The battery of a robot cleaner goes in from below, and this door keeps it there. Users may change the pack, but only with a screwdriver.

The chassis underside is z = 0, up is positive; x = y = 0 is the bay's middle. The bay is 77 × 70 mm. Round it runs a rebate 2 mm deep and 2.5 mm wide, with 4.5 mm outer corners. At y = −6 the rebate widens into two lobes, 10 mm wide with round ends, out to x = ±50.5. In each lobe, at x = ±45.5, there is a 9.6 mm round recess up to z = 4.5, with a pilot for a 2.9 mm screw above it; the screw's head is 5.5 mm wide and 2.4 mm high.

The pack weighs 195 g and rests on the door; allow 20 N for a knock. A foam pad between the pack and the bay's roof, 60 × 30 × 3 mm, is squeezed to 2.1 mm and presses the pack down all the time. The robot runs 11 mm above the floor, so nothing may hang below z = 0. 100,000 a year.

The door fills its rebate: a flat ABS plate, injection moulded, 2 mm thick in the rebate and 3 mm inside the bay, with 0.2 mm of gap all round, flush with the chassis so that no rug edge catches it.

Two ears, 9.6 mm wide, follow the lobes. A screw head is 2.4 mm high, more than the ears' 2 mm, so each ear carries a 9 mm boss that rises into the recess to z = 4.5. The head sinks into a 6.2 mm pocket, 2.5 mm deep, and 2 mm of plastic stay under it.

Two screws are enough. A 20 N knock bends the middle of the plate with 20 × 91 / 8 = 228 N mm, under 3 MPa on 69 × 3 mm. The necks of the ears are the weakest place: 10 N at 4.7 mm from the screw, on 9.6 × 2 mm, gives 7 MPa. A pad 1 mm thick, as asked for below, adds nothing. ABS carries that easily, and the pack lies flat on a plate without ribs.

But a plate 2 mm thick all over would be too limp. Under 20 N its middle would sag by 5 × 20 × 91³ / (384 × 2200 × 50) = 1.8 mm, which is 11 N for each millimetre. The 3 mm pad presses with about 9 N, at 5 kPa for soft foam, and gives way by 10 N for each millimetre, so pad and pack together would hold the door (9 + 2) / (11 + 10) = 0.5 mm below z = 0, where a rug edge can catch it. So the plate is 3 mm thick inside the bay, over 76 × 69 mm. The pack's weight alone sags it by less than 0.1 mm, and a knock by 5 × 20 × 91³ / (384 × 2200 × 155) = 0.58 mm for a moment, which is 35 N for each millimetre.

The thicker plate lifts the pack by 1 mm and leaves 1.1 mm under the bay's roof. Squeezed into that, the 3 mm pad would press with 19 N or more, and still hold the door (19 + 2) / (35 + 10) = 0.5 mm too low. The pad's designer is therefore asked for a pad 1 mm thick, which doesn't press and leaves the pack 0.1 mm of play. The pad isn't part of the model below.

The part in CadQuery (millimetres):

```python
"""Battery door. Here z = 0 is the ground, 11 below the chassis underside, and the bay's middle is at y = -66."""

import cadquery as cq

WALL = 2
DRAFT = 1
RIB_DRAFT = 0.6
LEAD_IN = 0.3
PLAY = 0.2
CLEAR = 3.2  # for 2.9 tapping screws
HEAD_ROOM = 6.2
SIDES = (1, -1)
FLOOR_Z = 11
FLOOR_TOP = FLOOR_Z + WALL
BAY_X = 38.5
BAY_Y = (-101, -31)
BAY_LENGTH = BAY_Y[1] - BAY_Y[0]
BAY_MIDDLE = (BAY_Y[0] + BAY_Y[1]) / 2
REBATE = 2.5
DOOR_SCREW = (45.5, -72)
SEAT_H = 4.5
BAY_GAP, THICKENING = 0.5, 1  # inside the bay the plate is thicker, so that it doesn't sag; this needs a pad 1 thick above the pack

grow = REBATE - PLAY
screws = [(s * DOOR_SCREW[0], DOOR_SCREW[1]) for s in SIDES]
head_z = FLOOR_Z + SEAT_H - WALL


def level(z, y=0):
    return cq.Workplane("XY", origin=(0, y, z))


# Plate, with an ear at each side for its screw
ears = (
    level(FLOOR_Z, DOOR_SCREW[1])
    .slot2D(2 * (DOOR_SCREW[0] + REBATE + grow), 2 * (REBATE + grow))
    .extrude(WALL)
)
plate = (
    level(FLOOR_Z, BAY_MIDDLE)
    .rect(2 * (BAY_X + grow), BAY_LENGTH + 2 * grow)
    .extrude(WALL)
    .edges("|Z")
    .fillet(2 + grow)
    .union(ears)
)

# Thickening inside the bay
bay = (
    cq.Sketch()
    .rect(2 * (BAY_X - BAY_GAP), BAY_LENGTH - 2 * BAY_GAP)
    .vertices()
    .fillet(2 - BAY_GAP)
)
thickening = level(FLOOR_TOP, BAY_MIDDLE).placeSketch(bay).extrude(THICKENING, taper=DRAFT)

# Screw seats
posts = (
    level(FLOOR_TOP)
    .pushPoints(screws)
    .circle(9 / 2)
    .extrude(SEAT_H - WALL, taper=RIB_DRAFT)
)
heads = (
    level(FLOOR_Z)
    .pushPoints(screws)
    .circle(HEAD_ROOM / 2)
    .extrude(SEAT_H - WALL, taper=RIB_DRAFT)
)
bores = level(head_z).pushPoints(screws).circle(CLEAR / 2).extrude(WALL)
# Holes with a lead-in at their mouth
lead_ins = (
    level(head_z)
    .pushPoints(screws)
    .circle(CLEAR / 2 + LEAD_IN)
    .extrude(LEAD_IN, taper=45)
)

result = plate.union(thickening).union(posts).cut(heads).cut(bores).cut(lead_ins)
```
